- Top end of the neck from which a sack gripper hangs under a robot's flange.
- Above, centred on the flange axis: a 200 mm face to ISO 9409-1-160-11-M12, with a recess 100 mm wide and 8 deep. Six of its M12 threads are used, on a 160 mm circle at 30°, 90° and so on. A 12 mm dowel stands on the same circle at 0°.
- Below: a steel tube, 101.6 mm outside and 12.5 wall, on the same axis.
- The screws are driven from below, beside the tube.
- Load: 2 kN hanging, and a tipping moment of 1.9 kN m that reverses as the arm swings.
- 400 a year.

Everything but the screw pattern is round and must share one axis, so I turn it from S235 bar, which also welds well to the tube.

A 99.8 mm spigot, 6 high, centres it in the recess without reaching the bottom. The flange is 186 mm across and 15 thick, with six 13.5 mm holes and a reamed 12 mm hole that fixes its angle. The worst screw takes 4 × 1.9 / (6 × 0.16) = 7.9 kN from the tipping moment, which is modest for an M12. Between the screw heads and the tube 20 mm remain, room for a heavy fillet weld and a key. The 70 mm bore takes out metal that carries little.

The model, in FreeCAD:

```python
"""Spacer head."""

import math
import FreeCAD as App
import Part
from FreeCAD import Vector


def polar(r, angle):
    return r * math.cos(math.radians(angle)), r * math.sin(math.radians(angle))


LEAD = 1  # lead-in chamfer
PILOT_PLAY = 0.2
CLEAR = {12: 13.5}
TOOL_PCD = 160
TOOL_PILOT = 100
TOOL_PIN = 12
SPACER_FLANGE = (186, 15)


def circle_of(pcd, count, start=0):
    return [polar(pcd / 2, start + 360 * k / count) for k in range(count)]


def spun(profile):
    """A body of revolution about z, from (radius, z) points."""
    points = [Vector(r, 0, z) for r, z in profile]
    face = Part.Face(Part.makePolygon(points + points[:1]))
    return face.revolve(Vector(0, 0, 0), Vector(0, 0, 1), 360)


def drilled(d, depth, at):
    return [Part.makeCylinder(d / 2, depth + 3, Vector(x, y, -depth)) for x, y in at]


TOOL_SCREWS, TOOL_DOWEL = circle_of(TOOL_PCD, 6, 30), [polar(TOOL_PCD / 2, 0)]
SPACER_BORE = 70

flange_r, bottom = SPACER_FLANGE[0] / 2, -SPACER_FLANGE[1]
pilot_r, top = (TOOL_PILOT - PILOT_PLAY) / 2, 6
bore_r = SPACER_BORE / 2

piece = spun([
    (flange_r - LEAD, bottom),
    (flange_r, bottom + LEAD),
    (flange_r, -LEAD),
    (flange_r - LEAD, 0),
    (pilot_r, 0),
    (pilot_r, top - LEAD),
    (pilot_r - LEAD, top),
    (bore_r + LEAD, top),
    (bore_r, top - LEAD),
    (bore_r, bottom + LEAD),
    (bore_r + LEAD, bottom),
])

# screw holes and dowel hole
holes = drilled(CLEAR[12], SPACER_FLANGE[1] + 1, TOOL_SCREWS)
holes += drilled(TOOL_PIN, SPACER_FLANGE[1] + 1, TOOL_DOWEL)

result = piece.cut(holes)
Part.show(result)
```
